The operator of an electron microscope works at a desk in a heated laboratory, and this part is its working surface, under 750 N of displays, controllers and leaning arms. Measured in mm from its front left corner, x to the right and y to the back, it lies on three steel bearers 50 wide and 12 thick, centred on x = 27, 700 and 1373, which run from y = 50 to 888 and have 4.5 holes at y = 80, 280, 450 and 670; the cabinet below ends at y = 890, a computer stands up to x = -4 and a console begins at x = 1410. A button pod on top has bosses with 3.2 pilot holes, 18 deep, at x = 75 and 170, y = 570 and 830, its 5 mm wire bundle comes up at x = 120, y = 690, and 60 desks are built a year.

The surface has to be large and flat, hold screws from below and need no tooling at 60 a year, so I rout it from one MDF board, 1400 × 890 × 25 mm, and paint it. That leaves 4 mm to the computer and 10 mm to the console.

The longest free span between bearers is 623 mm. If a strip only 300 mm wide took the full load at mid-span, the stress would be 750 × 623/4 ÷ (300 × 25²/6) = 3.7 MPa, low for MDF.

Twelve 4.2 × 32 tapping screws come up through the bearers. They reach 20 mm into pilot holes 21 mm deep, which leaves 4 mm of closed board above. The pod's four screws start in 6 mm deep counterbores, so 32 - 19 = 13 mm of each reaches its boss; without them it would be 7 mm. A 30 mm hole passes the pod's wires. The upper edge is rounded to 5 mm because forearms rest on it, the lower one to 3 mm.

The model, in build123d:

```python
"""Desk top."""

from functools import cache
from build123d import *

CUT = Mode.SUBTRACT
TOP = Plane.XY


def grid(xs, ys):
    return [(x, y) for x in xs for y in ys]


desk_w = 1400
desk_d = 890
desk_t = 25
cabinet_front = 490
bearer_w = 50
bearer_front = 50
cabinet_d = desk_d - cabinet_front
cabinet_mid = cabinet_front + cabinet_d / 2
bearer_x = (2 + bearer_w / 2, desk_w / 2, desk_w - 2 - bearer_w / 2)
bearer_holes = grid((0,), (30, 230, 400, 620))
pod_d = 458
pod_y = desk_d - pod_d
pod_bosses, pod_wire_x = grid((75, 170), (138, 398)), 120
pilot = {2.9: 2.3, 4.2: 3.2}
CENTRE = [(0, 0)]


def outline(points):
    """A polygon; a third number rounds that corner."""
    with BuildSketch() as sketch:
        Polygon(*[p[:2] for p in points], align=None)
        for x, y, r in (p for p in points if len(p) > 2 and p[2]):
            fillet(sketch.vertices().sort_by_distance((x, y, 0))[0], r)
    return sketch.sketch


def prism(shape, z0, z1, on=TOP, mode=Mode.ADD):
    sketch = outline(shape) if isinstance(shape, list) else shape
    extrude(on.offset(z0) * sketch, z1 - z0, dir=on.z_dir, mode=mode)


def block(x0, x1, y0, y1, z0, z1, r=0, on=TOP, mode=Mode.ADD):
    prism([(x0, y0, r), (x1, y0, r), (x1, y1, r), (x0, y1, r)], z0, z1, on, mode)


def boss(d, z0, z1, at=CENTRE, on=TOP, mode=Mode.ADD):
    with BuildSketch() as sketch:
        with Locations(*at):
            Circle(d / 2)
    prism(sketch.sketch, z0, z1, on, mode)


def drill(d, z0, z1, at=CENTRE, on=TOP):
    boss(d, z0, z1, at, on, CUT)


def top_edges(part, axis=Axis.Z, end=-1):
    return part.faces().sort_by(axis)[end].outer_wire().edges()


@cache
def make_desk_top():
    with BuildPart() as part:
        block(0, desk_w, 0, desk_d, 0, desk_t, 8)
        fillet(top_edges(part), 5)
        fillet(top_edges(part, end=0), 3)
        drill(pilot[4.2], 0, 21, [(x + dx, bearer_front + y) for x in bearer_x for dx, y in bearer_holes])
        drill(4.5, 0, desk_t, [(x, pod_y + y) for x, y in pod_bosses])
        drill(10, 0, 6, [(x, pod_y + y) for x, y in pod_bosses])
        drill(30, 0, desk_t, [(pod_wire_x, cabinet_mid)])  # the pod's wires
    return part.part


result = make_desk_top()
```
